A rider's forearm rests behind the joystick on a painted steel armrest, and this pad, 60 a year, keeps it off the metal through rides that follow one another all day in a heated hall. The armrest's top is 100 mm wide with edges rounded 8 mm, and from its rear end the free length is 42 mm, up to the joystick's flange, which is 4 mm thick and has screw heads 2.2 mm high on it.

The forearm should meet something soft before it meets the flange. Flange and screw heads stand 6.2 mm high, so the pad has to be thicker; 8 mm leaves it a little proud even when lightly pressed.

I cut it from foam sheet with a simple steel-rule die. The shape is flat, and a worn pad is then cheap to replace.

It is 34 mm long, which leaves 4 mm at the flange and 4 mm at the armrest's end when it sits in the middle of the free length. At 90 mm it nearly spans the width, and being soft it follows the start of the rounded edges. Corners of 10 mm give a sleeve nothing to peel up.

CAD program (build123d, mm):

```python
"""Cushion."""

from build123d import *

UP = (0, 0, 1)
PITCH = {2.5: 0.45, 3: 0.5, 4: 0.7, 5: 0.8, 6: 1, 8: 1.25, 10: 1.5, 12: 1.75}
CLEAR = {3: 3.4, 4: 4.5, 5: 5.5, 6: 6.6, 8: 9, 10: 11}
SINK_D = {CLEAR[6]: 13.5, CLEAR[8]: 18}  # countersinks for ISO 10642 M6 and M8
CUSHION = (90, 34, 8)


def cut(*groups):
    """Cuts holes in the part being built; a blind thread has its core hole three pitches deeper."""
    tools = []
    for h in groups:
        for mouth in (Plane(Vector(p), z_dir=h.along) for p in h.places):
            tools.append(Solid.make_cone(h.d / 2 + h.depth, h.d / 2 - h.depth, 2 * h.depth, mouth) if h.kind == "lead" else Solid.make_cylinder(h.d / 2, h.depth, mouth))
            if h.kind == "tap" and h.blind:
                tools.append(Solid.make_cylinder((h.d - PITCH[h.d]) / 2, h.depth + 3 * PITCH[h.d], mouth))
            if h.kind == "sink":
                tools.append(Solid.make_cone(SINK_D[h.d] / 2, h.d / 2, (SINK_D[h.d] - h.d) / 2, mouth))
    if tools:
        add(tools, mode=Mode.SUBTRACT)


def plate(face, thickness, *holes):
    with BuildPart() as part:
        extrude(face, thickness, dir=UP)
        cut(*holes)
    return part.part


def rounded_face(w, h, r, *round_holes):
    with BuildSketch() as sketch:
        RectangleRounded(w, h, r)
        for d, places in round_holes:
            with Locations(*places):
                Circle(d / 2, mode=Mode.SUBTRACT)
    return sketch.sketch


def cushion_face():
    return rounded_face(*CUSHION[:2], 10)


result = plate(cushion_face(), CUSHION[2])
```
